On a tilted lap desk a removable bar keeps the laptop from sliding off the lower edge. It stands on the desk's top and is located by two 4.5 mm pegs, 103 mm apart, which are glued into it and project 9 mm into holes in the top. Each peg needs 14 mm of seat. The laptop weighs 30 N, its front edge is up to 18 mm thick, and the steepest slope is 47°. The user's wrists pass over the bar while typing. Between uses it lies flat in a drawer measuring 164 x 134 x 29 mm inside, where a phone 10 mm thick may lie on top of it. The maker builds 30,000 a year.

The laptop pushes with 30 N x sin 47° = 22 N, which is little for wood, so the sizes follow from the laptop, the pegs and the drawer. The bar is moulded bamboo strip, 150 x 23 x 10 mm, with 1.5 mm rounded edges.

At 23 mm it stands 5 mm above the thickest laptop edge. Lying flat it takes only 10 mm of the drawer's height, which leaves 19 mm for the phone.

The peg holes are 4.6 mm across, with 0.1 mm for glue, and 14 mm deep. They leave 2.7 mm of wood on each side and 9 mm above. Both are drilled in one jig, so their pitch matches the top.

Under the wrists the upper corners would be in the way. Over the last 22 mm each end sweeps down to 13 mm. The sweep starts just outside the peg holes' centres, so the bar keeps its full height there.

The sweeps cut away the strip's rounding, though. That alone would leave square edges on the outer 13 mm of each sweep, where the wrists pass, and round the end faces. So the edges of the sweeps and ends get the same 1.5 mm rounding, cut after the sweeps.

The model, in CadQuery:

```python
"""Stop bar. Lies on its side; the edge y = 0 stands on the top in use."""

import cadquery as cq

peg_pitch = 103
glue_play = 0.1
stop_l, stop_h, stop_t, stop_end_h, stop_sweep = 150, 23, 10, 13, 22
peg_d = 4.5
peg_in = 14
peg_seat = peg_d + glue_play
ease = 1.5


def stop_outline():
    crown = (stop_l / 2 - stop_sweep, stop_h)
    return (
        cq.Workplane("XY")
        .moveTo(0, stop_h)
        .lineTo(*crown)
        .tangentArcPoint((stop_l / 2, stop_end_h), relative=False)
        .lineTo(stop_l / 2, 0)
        .lineTo(0, 0)
        .close()
    )


bar = (
    stop_outline()
    .extrude(stop_t)
    .mirror("YZ", union=True)
    .edges("<X or >X or <Z or >Z")  # all but the smooth ones where the sweeps start
    .fillet(ease)
)

result = (
    bar.copyWorkplane(cq.Workplane("XZ"))
    .pushPoints([(-peg_pitch / 2, stop_t / 2), (peg_pitch / 2, stop_t / 2)])
    .hole(peg_seat, peg_in)
)
```
